Close the electronics end of a robot joint. Heights count along the joint's axis from where the side port's axis crosses it.

- Housing: 121 mm barrel with a bead to 122.4 mm. Its rim is a slanted plane, at 64 mm on the port side and 35 mm opposite. A foam gasket on it, 114 to 122 mm across, is to be squeezed to 1.1 mm.
- Fixing points: four posts with M3 threads, tops at 78 mm, on a 100 mm circle at 45°, 135°, 225° and 315° from the port.
- Inside: a 108 mm circuit board with its top at 65.5 mm, and a brake knob up to 72 mm.
- Outside: no proud screw heads, since people work beside it; a plain field of at least 28 x 80 mm for the name.
- Dust, splashes and knocks; IP54.
- 4,500 a year.

At 4,500 a year a mould pays, and PC-ABS takes knocks, so the cap is one injection moulding with a 2.5 mm side wall and 1.5° of draft.

The lower edge follows the housing's slanted rim, 1.1 mm above it, and widens to 122.4 mm. It therefore covers the gasket and lies flush with the bead. The roof's outside is at 85 mm and its edge is rounded by 5 mm.

The screws pull on the four posts, so the gasket's squeeze is set by the posts' height and not by how hard someone tightens. Short bosses come down from the roof to the posts, and 1.4 mm ribs tie them to the wall. Each M3 head sinks into a well 4.5 mm deep, with 2.5 mm of plastic under it. The screw holes open inside the gasket, and a well that faces up holds water, which could creep in under a bare head; the cap would then miss IP54. Each head is therefore bedded in neutral-cure silicone sealant, afresh whenever the cap has been off. It is the alkoxy kind, since the oxime kind can crack PC-ABS under stress.

Grooves 2 mm wide and 1 mm deep cross the top at 5 mm pitch and leave 2.2 mm of roof. They stop round the wells and round a plain rectangle of 28 x 80 mm for the name. An oval of 32 x 88 mm would be too small: where it is 28 mm wide it is only 43 mm long, so grooves would cut the corners of the field.

The model, in FreeCAD:

```python
"""Large cap."""

import math

import FreeCAD as App
import Part
from FreeCAD import Vector

CLEARANCE = {2: 2.4, 2.5: 2.9, 3: 3.4, 4: 4.5, 5: 5.5, 6: 6.6, 8: 9}
DRAFT = 1.5
barrel_r, rim_low, rim_high = 60.5, 35, 64
top, cap_r, cap_wall, cap_roof, cap_edge, cap_tie = 85, 59.5, 2.5, 3.2, 5, 1.4
carrier_top = 43
standoff_circle, standoffs, standoff = 50, (45, 135, 225, 315), 35
BEAD, BEAD_HEIGHT = 0.7, 3
GASKET_SQUEEZED = 1.1
GROOVE_PITCH, GROOVE_WIDTH, GROOVE_DEPTH = 5, 2, 1
NAME_FIELD = (28, 80)  # width and length
WELL_R, CAP_M = 3.2, 3


def around(r, angles, z):
    """Places on a bolt circle."""
    return [Vector(r * math.cos(math.radians(a)), r * math.sin(math.radians(a)), z) for a in angles]


def taper(depth, angle=DRAFT):
    return depth * math.tan(math.radians(angle))


def rim_z(x, lift=0):
    return (rim_low + rim_high) / 2 + lift + x * (rim_high - rim_low) / (2 * barrel_r)


def rim_section(r, lift):
    """Where the slanted rim, lifted, cuts a cylinder."""
    centre = Vector(0, 0, rim_z(0, lift))
    ellipse = Part.Ellipse(Vector(r, 0, rim_z(r, lift)), Vector(0, r, centre.z), centre)
    return Part.Wire([ellipse.toShape()])


def cap_dome(inset=0, roof=0):
    height = top - roof - rim_low
    dome = Part.makeCone(cap_r - inset + taper(5), cap_r - inset - taper(height), height + 5, Vector(0, 0, rim_low - 5))
    top_edge = [e for e in dome.Edges if e.CenterOfMass.z > top - roof - 0.1]
    return dome.makeFillet(cap_edge - inset, top_edge)


def boss_section(grow, z):
    r, w = WELL_R + 1.3 + grow, cap_tie / 2 + grow
    start = standoff_circle + math.sqrt(r**2 - w**2)
    end = cap_r + grow
    a, b = Vector(start, w, z), Vector(start, -w, z)
    c, d = Vector(end, -w, z), Vector(end, w, z)
    return Part.Wire([
        Part.Arc(a, Vector(standoff_circle - r, 0, z), b).toShape(),
        Part.LineSegment(b, c).toShape(),
        Part.LineSegment(c, d).toShape(),
        Part.LineSegment(d, a).toShape(),
    ])


def cap_room():
    """The inside of the cap, less the bosses that stand on the standoffs."""
    seat = carrier_top + standoff
    boss = Part.makeLoft([boss_section(0, seat), boss_section(taper(top - seat), top)], True, True)
    bosses = [boss.rotated(Vector(0, 0, 0), Vector(0, 0, 1), a) for a in standoffs]
    return cap_dome(cap_wall, cap_roof).cut(bosses)


def cap_grooves():
    z = top - GROOVE_DEPTH
    grooves = []
    for i in range(20):
        x = (i - 9.5) * GROOVE_PITCH
        grooves.append(Part.makeBox(GROOVE_WIDTH, 2 * cap_r, GROOVE_DEPTH, Vector(x - GROOVE_WIDTH / 2, -cap_r, z)))
    field = Part.makeCylinder(cap_r - cap_edge - 1.5, GROOVE_DEPTH, Vector(0, 0, z))
    width, length = NAME_FIELD
    lands = [Part.makeBox(width, length, GROOVE_DEPTH, Vector(-width / 2, -length / 2, z))]
    lands += [Part.makeCylinder(WELL_R + 1.4, GROOVE_DEPTH, p) for p in around(standoff_circle, standoffs, z)]
    return field.cut(lands).common(Part.makeCompound(grooves))


def cap_skin():
    floor = carrier_top + standoff + cap_wall
    x = cap_r + 10
    above_rim = Part.Face(Part.makePolygon([
        Vector(-x, -x, rim_z(-x, GASKET_SQUEEZED)),
        Vector(x, -x, rim_z(x, GASKET_SQUEEZED)),
        Vector(x, -x, top + 10),
        Vector(-x, -x, top + 10),
        Vector(-x, -x, rim_z(-x, GASKET_SQUEEZED)),
    ])).extrude(Vector(0, 2 * x, 0))
    bead = Part.makeLoft([
        rim_section(barrel_r + BEAD, GASKET_SQUEEZED),
        rim_section(barrel_r + BEAD - 0.1, BEAD_HEIGHT),
        rim_section(cap_r - 1.2, BEAD_HEIGHT + 2.5),
    ], True, True)
    skin = cap_dome().common(above_rim).fuse(bead).removeSplitter()
    skin = skin.cut(cap_grooves())
    wells = [Part.makeCone(WELL_R - 0.2, WELL_R, top - floor, p) for p in around(standoff_circle, standoffs, floor)]
    skin = skin.cut(wells)
    holes = [Part.makeCylinder(CLEARANCE[CAP_M] / 2, cap_wall, p) for p in around(standoff_circle, standoffs, floor - cap_wall)]
    return skin.cut(holes)  # sealant under the screw heads closes these holes


result = cap_skin().cut(cap_room()).removeSplitter()
Part.show(result)
```
